At the rear of a servo motor a cover must shield the position sensor from coolant splashes and come off for service. It closes a housing whose rear face, the datum, is an octagon 135 mm across flats and 152 mm across chamfers, with four M4 threads on a 140 mm circle at 45°. A rubber gasket 3 mm thick lies between and should be squeezed to 2.5 mm. Behind the datum the sensor, 56 mm in diameter, reaches 22 mm, its plug 29 mm and its cable's loop 51 mm, up to 49 mm above the axis. A terminal box overhangs the top from 68.8 mm above the axis, its rear wall 18 mm behind the datum. The cover carries no load beyond handling. We need 2,000 a year.

A deep, thin shell at 2,000 a year suits pressure die casting in A380. The cup is 132 mm across and 68 mm long with walls of about 3 mm. Its inside is 65 mm deep, so the cable's loop lies free. The outside draws at 1° and the core at 1.5°.

The flange follows the housing's octagon and is 6 mm thick at the lower screws. Under the terminal box it rises to a shoulder 15.5 mm long, hollowed from inside to keep the wall even. The top flat stays 1.3 mm below the box.

Screws pulled down on bare rubber would squeeze it unevenly, so a 7 mm stop, 2.5 mm high, stands round each hole. The gasket's seat and the stops are milled from one zero, which fixes the squeeze whatever the fitter's torque.

The model, in OpenSCAD:

```openscad
// Encoder cover. z = 0 is its gasket seat, 2.5 mm behind the housing's rear face; z runs to the rear and y up.

$fn = 96;

BODY_FLATS = 135;
BODY_CORNERS = 152;  // across the chamfers
BODY_EDGE = 2;
COVER_LENGTH = 68;
CLEARANCE = 4.5;  // for M4
SKIM = 0.5;  // on die castings
CORE_DRAFT = 2;
FACE_DRAFT = 3;
WALL_DRAFT = 1;
COVER_CIRCLE = 140;
COVER = 132;
COVER_FLANGE = 6;
COVER_WALL = 3;
COVER_ROUND = 5;
COVER_BOSS = 9.5;
SHOULDER = [35, 15.5];  // under the box: from this height, this long
COVER_GASKET = [3, 2.5];  // free, squeezed
GASKET_STOP = 7;  // cast on round each screw
POCKET_ROUND = 1.5;
eps = 0.01;

function polar(radius, degrees) = radius * [cos(degrees), sin(degrees)];

function on_circle(diameter, count, first = 45) =
    [for (k = [0 : count - 1]) polar(diameter / 2, first + 360 * k / count)];

// Points on an arc; skip leaves out that many at each end.
function arc(centre, radius, start, end, steps = 12, skip = 0) =
    [for (i = [skip : steps - skip]) centre + polar(radius, start + (end - start) * i / steps)];

function body_corners(inset = 0) =
    let (flat = BODY_FLATS / 2 - inset,
         half = (BODY_CORNERS / 2 - inset) * sqrt(2) - flat)
    [[flat, half], [half, flat], [-half, flat], [-flat, half],
     [-flat, -half], [-half, -flat], [half, -flat], [flat, -half]];

// The shoulder's pocket, drawn in by inset, with a notch round each screw boss.
function pocket_outline(inset = 0) =
    let (r = POCKET_ROUND - inset,
         edge = BODY_CORNERS / 2 - COVER_WALL - POCKET_ROUND,
         flat = BODY_FLATS / 2 - COVER_WALL - POCKET_ROUND,
         low = SHOULDER[0] + COVER_WALL + 1 + POCKET_ROUND,
         reach = COVER_BOSS / 2 + POCKET_ROUND,
         turn = asin((edge - COVER_CIRCLE / 2) / reach),
         side = reach * cos(turn),
         right = concat(
             arc([edge * sqrt(2) - low, low], r, -90, 45),
             arc(polar(edge, 45) + polar(side, -45), r, 45, 135 + turn),
             arc(polar(COVER_CIRCLE / 2, 45), COVER_BOSS / 2 + inset, turn - 45, -225 - turn, 36, 1),
             arc(polar(edge, 45) + polar(side, 135), r, -45 - turn, 45),
             arc([edge * sqrt(2) - flat, flat], r, 45, 90)))
    concat(right, [for (i = [len(right) - 1 : -1 : 0]) [-right[i][0], right[i][1]]]);

// A drafted round piece with its top edge rounded.
module turned(bottom, top, d1, d2, round) {
    draft = atan((d1 - d2) / 2 / (top - bottom));
    rotate_extrude($fn = 180)
        hull() {
            polygon([[0, bottom], [d1 / 2, bottom], [0, top]]);
            translate([d2 / 2 - round * tan((90 - draft) / 2), top - round])
                circle(round, $fn = 64);
        }
}

module body() {
    height = SHOULDER[1] + SKIM;
    hull()
        for (p = body_corners(BODY_EDGE))
            translate([p[0], p[1], -SKIM])
                cylinder(h = height, r1 = BODY_EDGE, r2 = BODY_EDGE - height * tan(CORE_DRAFT - 0.5));
}

module pocket() {
    deep = SHOULDER[1] - COVER_WALL + SKIM;
    lower = pocket_outline();
    upper = pocket_outline(deep * tan(FACE_DRAFT));
    n = len(lower);
    polyhedron(
        points = concat([for (p = lower) [p[0], p[1], -SKIM]],
                        [for (p = upper) [p[0], p[1], deep - SKIM]]),
        faces = concat([[for (i = [0 : n - 1]) i]],
                       [[for (i = [n - 1 : -1 : 0]) n + i]],
                       [for (i = [0 : n - 1]) [i, n + i, n + (i + 1) % n]],
                       [for (i = [0 : n - 1]) [i, n + (i + 1) % n, (i + 1) % n]]));
}

// What the die's core forms: the bore and pockets in the shoulder.
module cover_room() {
    bore = COVER - 2 * COVER_WALL + 0.6;
    ceiling = COVER_LENGTH - COVER_WALL;
    pocket();
    turned(-SKIM, ceiling, bore, bore - 2 * ceiling * tan(CORE_DRAFT - 0.5), COVER_ROUND - COVER_WALL);
}

module encoder_cover_casting() {
    rise = SHOULDER[1] - COVER_FLANGE + 1;
    difference() {
        union() {
            difference() {
                body();
                // below the shoulder only the flange is left
                rotate([90, 0, 90])
                    linear_extrude(2 * BODY_FLATS, center = true)
                        polygon([[-BODY_FLATS, COVER_FLANGE],
                                 [SHOULDER[0], COVER_FLANGE],
                                 [SHOULDER[0] + rise * tan(FACE_DRAFT), SHOULDER[1] + 1],
                                 [-BODY_FLATS, SHOULDER[1] + 1]]);
            }
            turned(0, COVER_LENGTH, COVER, COVER - 2 * COVER_LENGTH * tan(WALL_DRAFT), COVER_ROUND);
        }
        cover_room();
    }
}

difference() {
    union() {
        // the gasket seat is skimmed flat
        difference() {
            encoder_cover_casting();
            translate([-BODY_FLATS, -BODY_FLATS, -10])
                cube([2 * BODY_FLATS, 2 * BODY_FLATS, 10]);
        }
        // the screws draw down on these stops
        for (p = on_circle(COVER_CIRCLE, 4))
            translate([p[0], p[1], -COVER_GASKET[1]])
                cylinder(h = COVER_GASKET[1] + 1, d = GASKET_STOP);
    }
    for (p = on_circle(COVER_CIRCLE, 4))
        translate([p[0], p[1], -COVER_GASKET[1] - eps])
            cylinder(h = COVER_GASKET[1] + SHOULDER[1] + 2 * eps, d = CLEARANCE);
}
```
